In a 3 kW RF matching unit, a conductor must lead from the tune capacitor's live end up to the series coil's first terminal.

Positions are from the centre of the capacitor's end face, which faces outward and has an M6 thread.

- Coil terminal: the underside of a 16 mm ceramic insulator with a vertical M4 thread, 111 mm up and 52.5 mm inward. The coil's lead is clamped below it.
- The coil winding is 58 mm across. Its axis runs front to rear, 71.5 mm up and 25 mm inward, and the winding begins 4 mm forward of the datum.
- Current is 38.7 A rms at 13.56 MHz; voltage reaches 4.6 kV peak.
- Keep 8 mm or more from the winding and from earth: end wall 29.5 mm outward, front panel 67 mm forward, cover 42 mm below, base plate 136 mm above.
- Neither ceramic may be pulled sideways in assembly.
- Fan-blown clean-room air; nothing may flake.
- Yearly need: 300.

The straight way up is blocked: the winding reaches 4 mm further outward than the capacitor's end face. The riser therefore swings 25 mm forward, climbs in front of the coil and turns back over to the terminal. It passes the winding with at least 8.5 mm of air.

Both swerves are cut in the flat, so one 90° bend completes the part. It is laser-cut from 1.5 mm copper, deburred and edge-rounded while flat, then bent and silvered.

The strip is 25 mm wide. Current keeps to a skin about 18 µm deep, which on a 53 mm perimeter is 0.95 mm² of copper. Over about 180 mm that is 3.3 mΩ, and 38.7² × 0.0033 = 5 W, which the moving air can carry off.

At 4.6 kV a sharp corner invites corona, so both ends are full 12.5 mm radii and the swerves are wide curves. That rounds the outline only; the laser leaves the strip's edges square and sharp. Taken as a wire 25 mm from the base plate, a burr of 0.02 mm radius would see 29 kV/mm, and Peek's formula has corona begin there at 23. All edges, the holes' too, are therefore rounded to at least 0.3 mm, where the same sum gives 3.0 against 8.2. The holes are 6.6 mm for the M6 thread and 4.5 mm for the M4, so the strap can settle before tightening without dragging on the ceramics.

The model, in CadQuery:

```python
"""Right riser. From the tune capacitor's fixed end, up in front of the coil and over to its first lead.

The origin is the case's: the centre of the capacitor's end face is at (238.5, -77, 44). X points outward, -Y forward and Z up.
"""

import math

import cadquery as cq

HEIGHT = 185
SHEET = 2
PLATE = 5
CEILING = HEIGHT - PLATE
CLEAR = {2: 2.4, 2.5: 2.9, 3: 3.4, 4: 4.5, 5: 5.5, 6: 6.6}
TUNNEL_X = 130
DRIVE_Z = 44
TUNE_Y = -77
CAP_LENGTH = 90
MOUNT = 15
STRAP = 1.5
STRAP_WIDTH = 25
EDGE = 0.3  # least radius on every edge, against corona
RISER_Y = -102
BLOCK = (28, 12, 25)
COIL_TURNS = 7
COIL_PITCH = 17.5
COIL_X, COIL_REACH = 213.5, 27.5
COIL_ENDS = [(COIL_X - COIL_REACH, TUNE_Y), (COIL_X + COIL_REACH, TUNE_Y + COIL_TURNS * COIL_PITCH)]
STRAP_Z, EARTH_RING = CEILING - BLOCK[2], MOUNT + STRAP
CAP_X = TUNNEL_X + SHEET + EARTH_RING


def strap(plane, stations, thickness):
    """A round-ended strap through the stations, extruded along the plane's normal."""
    points = [cq.Vector(*station) for station in stations]
    path = cq.Wire.makePolygon(points).fillet(1.5 * STRAP_WIDTH)
    return (
        cq.Workplane(plane, origin=stations[0])
        .add(path)
        .toPending()
        .offset2D(STRAP_WIDTH / 2)
        .extrude(thickness)
    )


x, bend = CAP_X + CAP_LENGTH, 2 * STRAP
trim = 2 * STRAP_WIDTH

# Upright strap, cut square where the bend begins
upright = strap(
    "YZ", [(x, TUNE_Y, DRIVE_Z), (x, RISER_Y, DRIVE_Z + 40), (x, RISER_Y, STRAP_Z)], STRAP
).cut(
    cq.Workplane("XY", origin=(x, RISER_Y, STRAP_Z - bend))
    .box(trim, trim, trim, centered=(True, True, False))
)

# Level strap to the coil's first lead
level = strap(
    "XY", [(*COIL_ENDS[0], STRAP_Z), (x - 22, RISER_Y, STRAP_Z), (x, RISER_Y, STRAP_Z)], -STRAP
).cut(
    cq.Workplane("XY", origin=(x - bend, RISER_Y, STRAP_Z))
    .box(trim, trim, trim, centered=(False, True, True))
)

# A square bend of inside radius STRAP and its leg, drawn about the bend's centre
c = math.sqrt(0.5)
flange = (
    cq.Workplane("XZ", origin=(x - STRAP, RISER_Y, STRAP_Z - bend))
    .moveTo(bend, 0)
    .threePointArc((bend * c, bend * c), (0, bend))
    .hLine(-STRAP)
    .vLine(-STRAP)
    .hLine(STRAP)
    .threePointArc((STRAP * c, STRAP * c), (STRAP, 0))
    .close()
    .extrude(STRAP_WIDTH / 2, both=True)
)

cap_hole = (
    cq.Workplane("YZ", origin=(x, TUNE_Y, DRIVE_Z))
    .circle(CLEAR[6] / 2)
    .extrude(2 * PLATE, both=True)
)
coil_hole = (
    cq.Workplane("XY", origin=(*COIL_ENDS[0], STRAP_Z))
    .circle(CLEAR[4] / 2)
    .extrude(2 * PLATE, both=True)
)

riser = upright.union(flange).union(level).cut(cap_hole).cut(coil_hole)

# Round every edge: the arcs are picked, and the fillet runs on along the straights between them
result = riser.edges("%CIRCLE").fillet(EDGE)
```
